A ship's fitter takes this lid off to wire a sensor and puts it back in spray, perhaps upside down. It must fit and seal in any of its four positions.

It closes an extruded body 58 mm square. The body's hollow is 52 mm square, its corners cut by four bosses of 5.5 mm radius on a 48 mm square, with 3 mm blends. Two ribs beside the bosses end 2 mm below the joint face. The bosses have M4 threads, 9 mm deep, for button-head screws 10 mm long with heads 7.6 x 2.2. A moulded 1.8 mm cord seals the joint, centred 1 mm outside the hollow's edge.

On one wall inside, a gland's locknut comes within 0.5 mm of the joint face; it is 3 mm thick and 27 mm over its corners. A label of 36 x 20 mm goes on the lid's inner face.

There is no load but the screws and a hose jet. Salt water outside. We build 300 a year.

Fitting in four positions means that every inner feature repeats at each quarter turn. The lid is milled from 6061, 60 mm square and 4.5 mm thick, and anodised all over.

A spigot 1.5 mm high enters the hollow with 0.3 mm of play and stops 0.5 mm short of the ribs. The locknut would meet it, so I cut a 14 mm gap in the spigot on all four sides, not just one.

The cord lies in a groove 2.6 wide and 1.4 deep, squeezed by 22%. It runs inside the screw holes, so they need no seals of their own. Its moulded shape has the same symmetry.

Counterbores of 8 x 2.2 put the screw heads flush. Between counterbore and groove, 4.5 - 2.2 - 1.4 = 0.9 mm of metal remains. Each screw reaches 7.7 mm into the body, within its 9 mm of thread.

The middle is recessed to a 2.5 mm wall, which saves mass and gives the label a flat floor.

CAD program (CadQuery, mm):

```python
"""End cover."""

import math
import cadquery as cq

PLATE_W, PLATE_BEVEL = 60, 4
BODY_W = 58
BODY_EDGE_R = 1
COVER_T = 4.5
END_CHAMFER, EDGE_BREAK, LEAD_IN = 1, 0.3, 0.5
CLEAR = {3: 3.4, 4: 4.5}
WALL, BOSS_R, BOSS_BLEND, TIE_SQUARE = 3, 5.5, 3, 48
SPIGOT_H, SPIGOT_PLAY, NUT_RELIEF_W = 1.5, 0.3, 14
GROOVE_W = 2.6
GROOVE_DEPTH = 1.4
WINDOW_W, WINDOW_R = 48.6, 18.5
COVER_WALL = 2.5
HEAD_BORE = 8
COVER_SINK = 2.2
TIE_HOLES = [(u * TIE_SQUARE / 2, v * TIE_SQUARE / 2) for u, v in ((1, 1), (-1, 1), (-1, -1), (1, -1))]


def bevelled_square(width=PLATE_W, bevel=PLATE_BEVEL):
    return (
        cq.Sketch()
        .rect(width, width)
        .vertices()
        .chamfer(bevel)
        .reset()
        .vertices()
        .fillet(BODY_EDGE_R)
        .reset()
    )


def chamber(grow=0.0):
    """The profile's hollow, which passes inside the four screw bosses. Spigots, grooves and gaskets run parallel to it."""
    boss, inset = cq.Vector(*TIE_HOLES[0]), BODY_W / 2 - WALL - BOSS_BLEND
    blend = cq.Vector(boss.x - math.sqrt((BOSS_R + BOSS_BLEND) ** 2 - (boss.y - inset) ** 2), inset)
    radius = BOSS_BLEND + grow
    up, across = cq.Vector(0, 1), (boss - blend).normalized()
    wall, touch = blend + up * radius, blend + across * radius
    bend = blend + (up + across).normalized() * radius
    crown = boss - cq.Vector(1, 1).normalized() * (BOSS_R - grow)
    corner = [(p.y, p.x) for p in (wall, bend, touch)] + [(p.x, p.y) for p in (crown, touch, bend, wall)]

    hollow = cq.Workplane("XY").moveTo(wall.y, -wall.x)
    for _ in range(4):
        b, bc, c, cd, d, de, e = corner
        hollow = hollow.lineTo(*b).threePointArc(bc, c).threePointArc(cd, d).threePointArc(de, e)
        corner = [(-y, x) for x, y in corner]  # a quarter turn
    return hollow.close()


def gasket_groove():
    return (
        chamber(GROOVE_W - SPIGOT_PLAY)
        .extrude(GROOVE_DEPTH)
        .cut(chamber(-SPIGOT_PLAY).extrude(GROOVE_DEPTH))
    )


cover = (
    cq.Workplane("XY")
    .placeSketch(bevelled_square())
    .extrude(COVER_T)
    .faces("<Z")
    .edges()
    .chamfer(EDGE_BREAK)
    .faces(">Z")
    .edges()
    .chamfer(END_CHAMFER)
)

spigot = chamber(-SPIGOT_PLAY).extrude(-SPIGOT_H)
cover = cover.union(spigot).faces("<Z").edges().chamfer(LEAD_IN)
cover = cover.cut(gasket_groove())

window = (
    cq.Workplane("XY")
    .workplane(offset=COVER_T - COVER_WALL)
    .rect(WINDOW_W, WINDOW_W)
    .extrude(-COVER_T)
    .edges("|Z")
    .fillet(WINDOW_R)
)
cover = cover.cut(window)

# room for the gland's locknut, whichever way the cover goes on
nut_reliefs = (
    cq.Workplane("XY")
    .polarArray(BODY_W / 2 - WALL, 0, 360, 4)
    .rect(4 * WALL, NUT_RELIEF_W)
    .extrude(-SPIGOT_H)
)
cover = cover.cut(nut_reliefs)

cover = (
    cover.faces(">Z")
    .workplane(origin=(0, 0, COVER_T))
    .pushPoints(TIE_HOLES)
    .cboreHole(CLEAR[4], HEAD_BORE, COVER_SINK)
)

result = cover
```
